Please design the body that encloses two screw rotors of a supercharger and carries the whole unit. Datum: male rotor axis at the front joint; x rearward, y toward the female, z toward the engine, mm.

- Rotors: tip radii 49.8 and 42.3, length 235.3, female at y 68. Cold gaps: 0.2 at the tips, 0.15 front, 0.55 rear. Pockets discharge toward +z within x 85.
- Front plate, (y, z): M8 (-35, -50), (49, -50), (111, -50); M6 (8, 60), (87, 50).
- Rear inlet: M8 (-35, -50), (111, -50), (105, 47), (-35, 50).
- 6 mm dowels, both ends: (-21, 53), (108, -31).
- Cooler tank on z 72.8: mouth x 18 to 86, 122 wide about y 41; M8 at x 9.5 and 80, y -34.5 and 116.5.
- Manifold ears on z 29, M8, (x, y): (12, -62), (197, -62), (39, 144), (224, 144). Front pair pressed with 2.3 kN each, rear pair lifted with 1.3.

0.8 bar, -30 to 120 °C, 4,000 a year.

The barrels decide this part: 100 and 85 mm bores, 236 mm long, which leave the asked gaps round the rotors. Everything else hangs on them, so it is one A356 casting, poured in a die, then milled and bored. Aluminium keeps it light.

The barrel walls are 7.5 mm at the ribs and 4.5 in the pockets between them. The ribs cross at 16 mm pitch and stiffen the barrels without thick metal. End flanges are 17 mm thick, so the M8 threads run right through them.

The discharge port is a V whose edges follow the lobes' tips, and it opens into a chest under the cooler tank's face. Round bosses inside the chest carry the tank's screws.

Each manifold lug is a drafted web running back to the barrels, with 24 mm of M8 thread. The dowel holes are 5.975 mm for a press fit, and are held with the barrels within 0.035 mm, because the dowels place the rotors' bearings.

CAD program (FreeCAD, mm):

```python
"""Rotor housing. The brief's datum lies at (9, -41, 59) here; the axes run the same way."""

import math
import FreeCAD as App
import Part
from FreeCAD import Vector

DRAFT = 1
PITCH = {5: 0.8, 6: 1, 8: 1.25, 12: 1.5, 14: 1.5, 18: 1.5}
TAP_DRILL = {5: 4.2, 6: 5, 8: 6.8, 12: 10.5, 14: 12.5, 18: 16.5}
M6_BLIND = (6, 11)
DOWEL_TIGHT = 5.975
DOWEL_DEPTH = 9


def polar(r, angle, centre=(0, 0)):
    return centre[0] + r * math.cos(math.radians(angle)), centre[1] + r * math.sin(math.radians(angle))


CENTRES = 68
MALE = (-41, 59)
FEMALE = polar(CENTRES, 0, MALE)
ROTOR_Z = MALE[1]
FRONT_X = 9
REAR_X = 245
MALE_R = 50
FEMALE_R = 42.5
SHOULDER = (-36, 72, 60)
BOSS_R = 9
LONG_SCREWS = [(-76, 9), (8, 9), (70, 9)]
PLATE_SCREWS = [(-33, 119), (46, 109)]
HOUSING_DOWELS = [(-62, 112), (67, 28)]
CASE_OUTLINE = [(*MALE, 57.5), (*LONG_SCREWS[0], BOSS_R), (*LONG_SCREWS[2], BOSS_R), (69, ROTOR_Z, 14), (66, 106, 14), SHOULDER]
RIB_TOP, RIB_DEPTH, RIB_PITCH, FLANGE_W = 7.5, 3, 16, 17
INLET_SCREWS = [LONG_SCREWS[0], LONG_SCREWS[2], (64, 106), (-76, 109)]
HOUSING_OUTLINE = [*CASE_OUTLINE[:4], (*INLET_SCREWS[2], 11), (*INLET_SCREWS[3], 11)]
CHEST_X = 101
CHEST_W = 168
MOUTH_X = (27, 95)
CORNER_R = 6
DISCHARGE = [(FRONT_X - 5, 34), (FRONT_X - 5, -50), (30, -53), (94, -2)]
TANK_SCREWS, TANK_THREAD = [(x, y) for x in (18.5, 89) for y in (-75.5, 75.5)], (8, 17)
TANK_Z = 133
GASKET_STOP = (8.1, 14, 1.2)
CHEST_Z = TANK_Z - GASKET_STOP[2]
BANK_Y, BANK_OFFSET = 135, 27  # the far bank stands one connecting rod further back
MOUNT_XS = (21, 206)
MOUNT_IN = 32
MOUNT_Z = 88
MOUNT_THREAD = (8, 24)
LUGS = [(x + (side > 0) * BANK_OFFSET, side * (BANK_Y - MOUNT_IN)) for side in (-1, 1) for x in MOUNT_XS]


def belt(circles, z=0):
    """The outline of a belt that runs anticlockwise round circles (u, v, r)."""
    following = circles[1:] + circles[:1]
    runs = []
    for (au, av, ra), (bu, bv, rb) in zip(circles, following):
        out = math.degrees(math.atan2(bv - av, bu - au) - math.acos((ra - rb) / math.hypot(bu - au, bv - av)))
        runs.append((out, Vector(*polar(ra, out, (au, av)), z), Vector(*polar(rb, out, (bu, bv)), z)))
    edges = []
    for (out, p, q), (next_out, s, _), (u, v, r) in zip(runs, runs[1:] + runs[:1], following):
        middle = Vector(*polar(r, out + (next_out - out) % 360 / 2, (u, v)), z)
        edges.append(Part.LineSegment(p, q).toShape())
        edges.append(Part.Arc(q, middle, s).toShape())
    return Part.Wire(edges)


def along_x(shape, x):
    """Stands a shape drawn in (u, v) up at x: u runs along y, v along z and its height along x."""
    shape.Placement = App.Placement(Vector(x, 0, 0), App.Rotation(Vector(1, 1, 1), 120))
    return shape


def drill(points, *steps, way=-1):
    """The room of stepped holes (d, depth) that enter at height 0 and run down, or up with way=1."""
    holes = [
        Part.makeCylinder(d / 2, depth, Vector(u, v, 0), Vector(0, 0, way)) for d, depth in steps for u, v in points
    ]
    return holes[0].multiFuse(holes[1:])


def tapped(d, depth):
    """The steps of a thread, and its tap drill two pitches deeper."""
    return (d, depth), (TAP_DRILL[d], depth + 2 * PITCH[d])


def drafted(circles, z, depth, taper):
    """A drafted block with a belt for its outline, from z up, or down with a negative depth."""
    inset = abs(depth) * math.tan(math.radians(taper))
    end = [(u, v, r - inset) for u, v, r in circles]
    return Part.makeLoft([belt(circles, z), belt(end, z + depth)], True, True)


def corners(x, y, width, height, radius):
    """The corner circles of a rounded rectangle round (x, y)."""
    u, v = width / 2 - radius, height / 2 - radius
    return [(x - u, y - v, radius), (x + u, y - v, radius), (x + u, y + v, radius), (x - u, y + v, radius)]


def behind(x):
    """All the room to the rear of x."""
    return Part.makeBox(300, 400, 400, Vector(x, -200, -200))


def twin_bore(grow):
    male_r, female_r = MALE_R + grow, FEMALE_R + grow
    reach = (CENTRES**2 + male_r**2 - female_r**2) / (2 * CENTRES)
    rise = math.sqrt(male_r**2 - reach**2)
    top = Vector(MALE[0] + reach, ROTOR_Z + rise, 0)
    bottom = Vector(MALE[0] + reach, ROTOR_Z - rise, 0)
    outline = Part.Wire([
        Part.Arc(top, Vector(MALE[0] - male_r, ROTOR_Z, 0), bottom).toShape(),
        Part.Arc(bottom, Vector(FEMALE[0] + female_r, ROTOR_Z, 0), top).toShape(),
    ])
    twin = Part.Face(outline).extrude(Vector(0, 0, REAR_X - FRONT_X))
    if grow > 0:
        twin = twin.makeFillet(12, [e for e in twin.Edges if isinstance(e.Curve, Part.Line)])
    return along_x(twin, FRONT_X)


def discharge_port(height):
    """V port: its edges follow the lobes' tips."""
    outline = Part.makePolygon([Vector(x, y, ROTOR_Z + 20) for x, y in DISCHARGE + DISCHARGE[:1]])
    port = Part.Face(outline).extrude(Vector(0, 0, height))
    return port.makeFillet(5, [e for e in port.Edges if abs(e.tangentAt(e.FirstParameter).z) > 0.99])


def housing_casting():
    near, far, lean = FRONT_X + FLANGE_W, REAR_X - FLANGE_W, 1.2
    waist = [(near + lean, ROTOR_Z), (near, -10), (far, -10), (far - lean, ROTOR_Z), (far, 128), (near, 128)]
    waist = Part.makePolygon([Vector(x, -120, z) for x, z in waist + waist[:1]])
    waist = Part.Face(waist).extrude(Vector(0, 240, 0))
    housing = along_x(Part.Face(belt(HOUSING_OUTLINE)).extrude(Vector(0, 0, REAR_X - FRONT_X)), FRONT_X)
    housing = housing.cut(waist).fuse(twin_bore(RIB_TOP))

    # the discharge chest
    chest = drafted(
        corners(FRONT_X, 0, 2 * (CHEST_X - FRONT_X), CHEST_W, CORNER_R), CHEST_Z, ROTOR_Z - CHEST_Z, -DRAFT
    )
    housing = housing.fuse(chest.common(behind(FRONT_X)))

    for x, y in LUGS:
        housing = housing.fuse(drafted([(x, y, 10), (x, 0.6 * y, 11)], ROTOR_Z, MOUNT_Z - 4 - ROTOR_Z, 1.5))
        housing = housing.fuse(Part.makeCone(9, 8.8, 4, Vector(x, y, MOUNT_Z - 4)))
    housing = housing.removeSplitter()

    mouth = drafted(
        corners(sum(MOUTH_X) / 2, 0, MOUTH_X[1] - MOUTH_X[0], CHEST_W - 13, CORNER_R), CHEST_Z, 84 - CHEST_Z, DRAFT
    )
    for x, y in TANK_SCREWS:
        mouth = mouth.cut(Part.makeCone(BOSS_R + 3, BOSS_R + 2, CHEST_Z - 80, Vector(x, y, 80)))
    housing = housing.cut(mouth.cut(twin_bore(RIB_TOP - 1.5)))

    port = discharge_port(MALE_R - 19).fuse(discharge_port(MALE_R - 10).common(behind(MOUTH_X[0] + 1)))
    housing = housing.cut(port.removeSplitter())

    floor = twin_bore(RIB_TOP - RIB_DEPTH)
    cell_outline = corners(far - 14, -13, RIB_PITCH - 2.5, RIB_PITCH - 2.5, 2.5)
    for z, depth, count in ((122, -40, 7), (-4, 40, 12)):  # grid ribs
        pocket = drafted(cell_outline, z, depth, 1.5)
        row = [pocket.translated(Vector(0, k * RIB_PITCH, 0)).cut(floor).Solids[0] for k in range(-4, 5)]
        pockets = [cell.translated(Vector(-k * RIB_PITCH, 0, 0)) for k in range(count) for cell in row]
        housing = housing.cut(Part.makeCompound(pockets))
    return housing


result = housing_casting()
for room in (
    twin_bore(0),
    along_x(drill(LONG_SCREWS, (8, FLANGE_W + 2), way=1), FRONT_X),
    along_x(drill(PLATE_SCREWS, *tapped(*M6_BLIND), way=1), FRONT_X),
    along_x(drill(INLET_SCREWS, (8, FLANGE_W + 2)), REAR_X),
    along_x(drill(HOUSING_DOWELS, (DOWEL_TIGHT, DOWEL_DEPTH), way=1), FRONT_X),
    along_x(drill(HOUSING_DOWELS, (DOWEL_TIGHT, DOWEL_DEPTH)), REAR_X),
    drill(TANK_SCREWS, *tapped(*TANK_THREAD)).translated(Vector(0, 0, CHEST_Z)),
    drill(LUGS, MOUNT_THREAD, (TAP_DRILL[8], MOUNT_Z - ROTOR_Z)).translated(Vector(0, 0, MOUNT_Z)),
):
    result = result.cut(room)
Part.show(result)
```
